- Slows the heat that escapes upward from a plate reader's roof heater into the sheet-metal roof above, so that more of it goes down to the samples.
- Datum: the vertical reading axis; x right, y back, mm.
- The heater is a flat foil, 168 x 160 mm, centred on the datum and bonded to a plate below. It can reach 68 °C. The part is bonded to its upper face.
- The roof's underside is 2.7 mm above the foil.
- Button screw heads, 5.7 mm in diameter and 1.65 mm high, project down from the roof at (-22, -9), (25.5, 4), (68.75, -61) and (68.75, -33).
- An optical snout comes down through roof and heater at x -11 to 21, y ±7.
- Spacers 7 mm in diameter stand at x ±90, y ±77.
- One per reader, 600 readers a year.

With only 2.7 mm between heater and roof, I fill most of the gap with 2 mm foam sheet. The 0.7 mm left over means that the foam isn't crushed, which would make it conduct more, and that it doesn't push on the roof.

The outline is the foil's own, 168 x 160 mm. It covers the heated area and still stands 2.5 mm clear of the spacers.

The screw heads are the difficulty: 1.65 mm of head and 2 mm of foam don't fit in 2.7 mm. So the pad is cut away around them. One window of 58 x 26 mm takes the snout and the two screws beside it. Two windows 8 mm square take the other heads, with just over 1 mm to spare all round.

Every edge is a plain cut through flat sheet, so one steel-rule die makes the whole part.

The part in CadQuery (millimetres):

```python
"""Roof insulation."""

import cadquery as cq


def grid(x, y, dx, dy): return sorted({(x + i * dx / 2, y + j * dy / 2) for i in (-1, 1) for j in (-1, 1)})


def moved(place, points): return [(place[0] + x, place[1] + y) for x, y in points]


def grown(box, by): return box[0] - by, box[1] + by, box[2] - by, box[3] + by


def centred(size): return -size[0] / 2, size[0] / 2, -size[1] / 2, size[1] / 2


LID_LEFT = 24
LID_RIGHT = 115.5
LID_MID = (LID_LEFT + LID_RIGHT) / 2
CUVETTE_AT = (LID_MID, -125)
FOCUS = (-13, -78, 111)
HEAD = (-26, 30, -14, 10, 22, 47)
FOIL = (168, 160)
ROOF_PAD_T = 2
HOLDER_SCREWS = grid(0, 0, 28, 28)
CUVETTE_HOLDER = (CUVETTE_AT[0] - FOCUS[0], CUVETTE_AT[1] - FOCUS[1])
ROOF_PAD_WINDOWS = [grown(HEAD, 1)] + [grown((x, x, y, y), 4) for x, y in moved(CUVETTE_HOLDER, HOLDER_SCREWS[:2])]


def block(x0, x1, y0, y1, z0, z1, r):
    """A rectangle drawn at z0 and extruded to z1."""
    return (
        cq.Workplane("XY", origin=((x0 + x1) / 2, (y0 + y1) / 2, z0))
        .rect(x1 - x0, y1 - y0)
        .extrude(z1 - z0)
        .edges("|Z")
        .fillet(r)
    )


outline = centred(FOIL)
t = ROOF_PAD_T
windows = ROOF_PAD_WINDOWS

sheet = block(*outline, 0, t, r=4)
for window in windows:
    sheet = sheet.cut(block(*window, 0, t, r=2))

result = sheet
```
